Ahead of a model wing's cut-out for its elevon, something must close the wing and hold the elevon's four hinge points. The hinges have round shanks 3 mm thick and 14 mm long, at 50 and 170 mm either side of the middle of the hinge line; the part's rear face lies 2.4 mm ahead of that line. The wing there reaches from 8.9 mm below to 10.5 mm above the line at the inner end, and from 10.0 mm below to 9.4 mm above at the outer end. The cut-out is 405 mm wide between two end ribs, and the hinge line crosses it at 5.5°. Five ribs, 68 mm apart at most, butt on the front face. A stalled servo pushes or pulls the hinges with 50 N. The rear face is open to sun and air. Four a year.

I use a 6 mm cedar plank: light, easy to glue, and thick enough to guide the hinge shanks. The outline is cut by laser. The four holes are drilled in a jig, because they must share one line or the elevon binds. They are 3.1 mm wide, for a glued 3 mm shank, which passes through and stands out in front.

The plank is about 406 mm long and 19.4 mm high. Its top and bottom edges slope slightly against the hinge line, because the wing tapers while the line stays straight.

If one hinge takes all 50 N midway between two ribs, the moment is 50 x 68 / 4 = 850 N mm. Across a hole the section modulus is about 97 mm³, so the stress is 9 MPa, which cedar bears easily. Paint protects the exposed face.

The part in FreeCAD (millimetres):

```python
"""Hinge spar of the right wing, laid flat: x runs outboard along the hinge line from its middle, y up from that line, z aft.
The origin is in the middle of the plank's thickness; the hinge line lies at z = 5.4."""

import math
import FreeCAD as App
import Part
from FreeCAD import Vector

GLUE = 0.1  # play of a glued slot or hole
ROOT_X = 195
JOINT_X = 1200
ROOT_CHORD, TIP_CHORD, SWEEP, DOWEL_D = 315, 210, 8, 8
REFLEX = 4.6  # height of the trailing edge in % of chord
SECTION = [(100, REFLEX, 0), (84, 5.5, 200), (52, 10.9, 300), (36, 12.5, 200), (19, 12.5, 70), (10, 10.7, 55), (3.4, 7.8, 22),
           (-0.9, 3.8, DOWEL_D / 2), (3.4, 0.9, 12), (12, 0, 90), (68, 0, 30), (86, 1.4, 60), (100, REFLEX, 0)]
TAIL_CUT = 6
CUT_IN, CUT_OUT = 540, 945  # the elevon's bay
HINGE_AHEAD = 73
HINGE_Z = 10
HINGE_GAP = 2.4
HINGE_SWEEP = math.degrees(math.atan((ROOT_CHORD - TIP_CHORD - SWEEP) / (JOINT_X - ROOT_X)))
ELEVON_X = (CUT_IN + CUT_OUT) / 2
ELEVON_HINGES = (-170, -50, 50, 170)
HINGE_SPAR_T = 6
SHANK_D = 3


def station(x):
    """Leading edge and chord at x."""
    share = min(max((x - ROOT_X) / (JOINT_X - ROOT_X), 0), 1)
    return -SWEEP * share, ROOT_CHORD + share * (TIP_CHORD - ROOT_CHORD)


def chord_y(x, percent):
    lead, chord = station(x)
    return lead - percent * chord / 100


def corners(x, cut=TAIL_CUT):
    """The section at x, as corners with their radii."""
    found = [(Vector(chord_y(x, aft), up * station(x)[1] / 100, 0), radius) for aft, up, radius in SECTION]
    for end, near in ((0, 1), (-1, -2)):
        found[end] = (found[end][0] + (found[near][0] - found[end][0]).normalize() * cut, 0)
    return found


def rounded(points, out=0.0):
    """For each corner the three points of its arc, out beyond the section; one point for each end."""
    normal = lambda way: Vector(-way.y, way.x, 0)
    ways = [(b - a).normalize() for (a, _), (b, _) in zip(points, points[1:])]
    arcs = []
    for (corner, radius), come, go in zip(points[1:], ways, ways[1:]):
        turn = math.atan2(come.cross(go).z, come.dot(go))
        bulge = -math.copysign(radius, turn)
        centre = corner - come * (radius * math.tan(abs(turn) / 2)) - normal(come) * bulge
        arcs.append([centre + way * (bulge + out) for way in (normal(come), normal(come + go).normalize(), normal(go))])
    return [[points[0][0] + normal(ways[0]) * out], *arcs, [points[-1][0] + normal(ways[-1]) * out]]


def depth(x, y):
    """Heights of the lower and the upper surface."""
    line = [point for arc in rounded(corners(x)) for point in arc]
    return sorted(a.y + (b.y - a.y) * (y - a.x) / (b.x - a.x) for a, b in zip(line, line[1:]) if min(a.x, b.x) <= y < max(a.x, b.x))


def hinge_y(x, ahead):
    """Where a line parallel to the hinge and so far ahead of it crosses x."""
    return chord_y(x, 100) + HINGE_AHEAD + ahead / math.cos(math.radians(HINGE_SWEEP))


cos, sin = math.cos(math.radians(HINGE_SWEEP)), math.sin(math.radians(HINGE_SWEEP))
x0, x1 = (CUT_IN - ELEVON_X + (HINGE_GAP + HINGE_SPAR_T) * sin) / cos, (CUT_OUT - ELEVON_X + HINGE_GAP * sin) / cos
(low0, high0), (low1, high1) = ([z - HINGE_Z for z in depth(x, hinge_y(x, HINGE_GAP))] for x in (CUT_IN, CUT_OUT))
bottom = -HINGE_SPAR_T / 2
outline = [(x0, low0 + GLUE / 2), (x1, low1 + GLUE / 2), (x1, high1), (x0, high0), (x0, low0 + GLUE / 2)]
spar = Part.Face(Part.makePolygon([Vector(x, y, bottom) for x, y in outline])).extrude(Vector(0, 0, HINGE_SPAR_T))
holes = [Part.makeCylinder((SHANK_D + GLUE) / 2, HINGE_SPAR_T + 2, Vector(x, 0, bottom - 1)) for x in ELEVON_HINGES]

result = spar.cut(holes)
Part.show(result)
```
